Each of a robot's two rear wheels turns on a pair of 12 × 28 × 8 mm ball bearings whose facing sides are 12 mm apart. Something must hold their inner rings at that distance while an M8 screw clamps the stack with up to 12 kN. The inner rings are 17 mm across outside and stand still with the 12 mm axle.

The wheel's bore between the bearings is 24 mm and turns. When the wheel is fitted, the axle is pushed through blind; its end has a 0.5 mm chamfer. The yearly need is 120.

Two things settle the shape: only the inner rings may be touched, and the loose piece must stay near the centre until the axle arrives.

At each end a land of 16 mm diameter and 1.5 mm length bears on the inner ring alone. Between the lands the body grows to 23.4 mm, so the wheel's bore holds it within 0.3 mm of centre. The axle's chamfer then picks up the 12.2 mm hole. Once on the axle, the spacer can sit only about 0.1 mm off centre, which leaves 0.2 mm to the turning bore.

The length is 12 mm, equal to the gap. Aluminium 6061-T6 turned from bar is strong enough: 12,000 N on a land of 84 mm² is 143 MPa, against a yield of about 240.

The model, in build123d:

```python
"""Wheel spacer."""

from build123d import *

BEARING = (12, 28, 8)
BEARING_SHOULDER_D = 24
SPACER_D = 16
WHEEL_SPACER_L, SPACER_LAND, SPACER_PLAY = 12, 1.5, 0.6  # a spacer is centred by the bore between its bearings


def turned(*corners):
    """A solid of revolution about z from (diameter, z) corners."""
    with BuildPart() as part:
        with BuildSketch(Plane.XZ):
            Polygon(*[(d / 2, z) for d, z in corners], align=None)
        revolve(axis=Axis.Z)
    return part.part


land = SPACER_D
bore = BEARING[0] + 0.2
length = WHEEL_SPACER_L
room = BEARING_SHOULDER_D

d, end = room - SPACER_PLAY, length - SPACER_LAND

result = turned((bore, 0), (land, 0), (land, SPACER_LAND), (d, SPACER_LAND), (d, end), (land, end), (land, length), (bore, length))
```
